We need the toothed piece that takes drive from a small DC motor into a greased gear train: 15,500 rpm, 2.3 mN·m at stall, reversing often.

Take the start of the shaft's knurl as zero. The shaft is 1.5 mm and ends at 1.8 mm. Its knurl has 12 ridges, 1.58 mm over the tips, and runs to 1.35 mm. The mating wheel has 50 teeth, module 0.3, 20° pressure angle and profile shift −0.4. It stands 9.0 mm from the shaft, and its teeth lie between 0.3 and 1.5 mm with its float. The ratio is 5:1.

The piece goes on before the motor is fitted, so it must then pass a 4.4 mm bore. A ceiling stands at 2.3 mm. We build 10,000 a year.

A 5:1 ratio against 50 teeth fixes 10 teeth. At 9.0 mm centres the shifts must cancel, so mine is +0.4, which also thickens the roots of so small a pinion. The tips come to 3.84 mm and pass the 4.4 mm bore.

The tooth force is only 2.3 mN·m / 1.5 mm = 1.5 N. What matters is running true and gripping the shaft. Free-cutting brass turns and hobs cleanly. The blank is turned and drilled in one holding, then hobbed on its bore, so the teeth follow the bore.

The bore is 1.5 mm. The knurl's 1.58 mm ridges bite into it and take up the scatter of a drilled hole. About 0.5 mm of brass remains between bore and tooth root. The length is 1.8 mm, flush with the shaft, and covers the wheel through all its float.

The model, in FreeCAD:

```python
"""Motor pinion."""

import math
import FreeCAD as App
import Part
from FreeCAD import Vector

STAGES = (
    (0.3, 10, 0.4, 50, -0.4),
    (0.3, 11, 0.4, 49, 0.3),
    (0.4, 10, 0.4, 35, 0.12),
    (0.5, 11, 0.3, 32, 0.24),
)
PRESSURE_ANGLE = 20
TOOTH_THINNING = 0.02
FLANK_DEPTH = 2.05
HOB_DEPTH = 2.25
PINION_H = 1.8
PINION_BORE = 1.5


def polar(radius, degrees):
    return Vector(radius * math.cos(math.radians(degrees)), radius * math.sin(math.radians(degrees)), 0)


def tip_radius(module, teeth, shift):
    return module * (teeth / 2 + 1 + shift)


def toothed(module, teeth, shift, thinning, depth):
    """Outline of an involute gear with round roots; a tooth points along +x."""
    alpha = math.radians(PRESSURE_ANGLE)
    base, tip = module * teeth / 2 * math.cos(alpha), tip_radius(module, teeth, shift)
    root = tip - depth * module
    foot = max(base, tip - FLANK_DEPTH * module)
    flank = foot + 0.4 * (tip - foot)
    thickness = module * (math.pi / 2 + 2 * shift * math.tan(alpha)) - thinning

    def half(radius):
        roll = math.acos(base / radius)
        return math.degrees(thickness / (module * teeth) + math.tan(alpha) - alpha - math.tan(roll) + roll)

    pitch = 360 / teeth
    edges = []
    for k in range(teeth):
        mid = k * pitch
        tooth = (
            [polar(r, mid - half(r)) for r in (foot, flank, tip)],
            [polar(tip, mid - half(tip)), polar(tip, mid), polar(tip, mid + half(tip))],
            [polar(r, mid + half(r)) for r in (tip, flank, foot)],
            [polar(foot, mid + half(foot)), polar(root, mid + pitch / 2), polar(foot, mid + pitch - half(foot))],
        )
        edges += [Part.Arc(*points).toShape() for points in tooth]
    return Part.Face(Part.Wire(edges))


def pinion_of(stage, depth):
    return toothed(*STAGES[stage][:3], TOOTH_THINNING, depth)


pinion = pinion_of(0, HOB_DEPTH).extrude(Vector(0, 0, PINION_H))
pinion = pinion.cut(Part.makeCylinder(PINION_BORE / 2, PINION_H))

result = pinion
Part.show(result)
```
